In a crawler's drive, this gear takes torque from an equal gear 22.4 mm above it and passes it to a bevel pinion on its own axis. Take the front face of its rear bearing (10 x 15 x 4) as datum, positive toward the pinion. The gears have the space from 0 to 7 mm; a 12 mm hole leads on through a wall to 9.5 mm, where the pinion begins. The pinion runs in its own bearing and has a 6 mm D-shaped bore, 12.5 mm deep, with its flat 2.5 mm from the centre. The load is 1.4 N m, 2.25 N m at peak, at 86 rpm and in both directions, in grease. 60 are needed a year.

Two equal gears on 22.4 mm centres can have 28 teeth of module 0.8. The face is 6 mm wide, inside the 7 mm space. At peak the tooth force is 2.25 / 0.0112 = 200 N, and the root sees about 120 MPa, easy for case-hardened 16MnCr5.

The blank is turned in one piece with its shaft, then hobbed, hardened and ground on the journal and stub. The 10 mm journal runs in the rear bearing, and an 11.5 mm shoulder touches only its inner ring. The front end needs no bearing of its own: a 6 mm stub with a flat stands 11.5 mm deep in the pinion, whose bearing carries it. At peak the flat's edge sees about 210 MPa, one more reason to harden it. A 9 mm hub reaches through the wall and stops 0.1 mm short of the pinion, as end float.

CAD program (CadQuery, mm):

```python
"""Transfer gear. Its stub stands in the bevel pinion as a motor's shaft does.

z points toward the pinion; z = 0 is the wall's rear face, 7 mm ahead of the brief's datum, which lies at z = -7.
"""

import math
import cadquery as cq

LEAD = 0.4  # lead-in chamfer of bores and spigots
THIN_BORE = 10
THIN_W = 4
THIN_SHOULDER_D = 11.5
AXLE_X = 85
BACKLASH = 0.08
PINION_SHOULDER = 16.5
PINION_BEARING_W = 7
MOTOR_X = 59
MOTOR_SHAFT_D = 6
MOTOR_SHAFT_L = 14
MOTOR_FLAT = 0.5
TRANSFER_MODULE, TRANSFER_TEETH, TRANSFER_FACE = 0.8, 28, 6
TRANSFER_ROOM = 7
TRANSFER_HUB_D = 9
BRACKET_T = AXLE_X - MOTOR_X - PINION_SHOULDER
BRACKET_WALL = BRACKET_T - PINION_BEARING_W


def polar(r, angle):
    return r * math.cos(math.radians(angle)), r * math.sin(math.radians(angle))


def half_tooth(module, teeth, backlash, r):
    """Half the angle of a 20 degree involute tooth at radius r, in degrees."""
    involute, pressure = lambda a: math.tan(a) - a, math.radians(20)
    base = module * teeth / 2 * math.cos(pressure)
    return math.degrees((math.pi * module / 2 - backlash) / (module * teeth) + involute(pressure) - involute(math.acos(base / max(r, base))))


def spur_outline(plane, module, teeth, backlash):
    """Involute teeth, one of them on +x."""
    pitch = module * teeth / 2
    root, tip = pitch - 1.25 * module, pitch + module
    foot = max(root, pitch * math.cos(math.radians(20)))
    at = lambda r, k, side: polar(r, 360 * k / teeth + side * half_tooth(module, teeth, backlash, r))
    outline = plane.moveTo(*at(root, 0, -1))
    for k in range(teeth):
        if k > 0:
            outline = outline.lineTo(*at(root, k, -1))
        if foot > root:
            outline = outline.lineTo(*at(foot, k, -1))
        outline = (
            outline.threePointArc(at(pitch, k, -1), at(tip, k, -1))
            .lineTo(*at(tip, k, 1))
            .threePointArc(at(pitch, k, 1), at(foot, k, 1))
        )
        if foot > root:
            outline = outline.lineTo(*at(root, k, 1))
    return outline.close()


TRANSFER_TEETH_AT = (-(TRANSFER_ROOM + TRANSFER_FACE) / 2, -(TRANSFER_ROOM - TRANSFER_FACE) / 2)
TRANSFER_COLLAR = BRACKET_WALL - 0.1

# (radius, z) of the turned shaft through the teeth
TRANSFER_SHAFT = [
    (0, -TRANSFER_ROOM - THIN_W),
    (THIN_BORE / 2 - LEAD, -TRANSFER_ROOM - THIN_W),
    (THIN_BORE / 2, -TRANSFER_ROOM - THIN_W + LEAD),
    (THIN_BORE / 2, -TRANSFER_ROOM),
    (THIN_SHOULDER_D / 2, -TRANSFER_ROOM),
    (THIN_SHOULDER_D / 2, TRANSFER_TEETH_AT[0]),
    (TRANSFER_HUB_D / 2 + 0.5, TRANSFER_TEETH_AT[1]),
    (TRANSFER_HUB_D / 2, TRANSFER_TEETH_AT[1] + 0.5),
    (TRANSFER_HUB_D / 2, TRANSFER_COLLAR - 0.2),
    (TRANSFER_HUB_D / 2 - 0.2, TRANSFER_COLLAR),
    (MOTOR_SHAFT_D / 2, TRANSFER_COLLAR),
    (MOTOR_SHAFT_D / 2, MOTOR_SHAFT_L - LEAD),
    (MOTOR_SHAFT_D / 2 - LEAD, MOTOR_SHAFT_L),
    (0, MOTOR_SHAFT_L),
]

shaft = cq.Workplane("XZ").polyline(TRANSFER_SHAFT).close().revolve(360, (0, 0, 0), (0, 1, 0))

teeth = spur_outline(
    cq.Workplane("XY", origin=(0, 0, TRANSFER_TEETH_AT[0])), TRANSFER_MODULE, TRANSFER_TEETH, BACKLASH
).extrude(TRANSFER_FACE)

flat = (
    cq.Workplane("XY")
    .box(MOTOR_SHAFT_D, MOTOR_SHAFT_D, MOTOR_SHAFT_L, centered=(False, True, False))
    .translate((MOTOR_SHAFT_D / 2 - MOTOR_FLAT, 0, TRANSFER_COLLAR))
)

result = teeth.union(shaft).cut(flat)
```
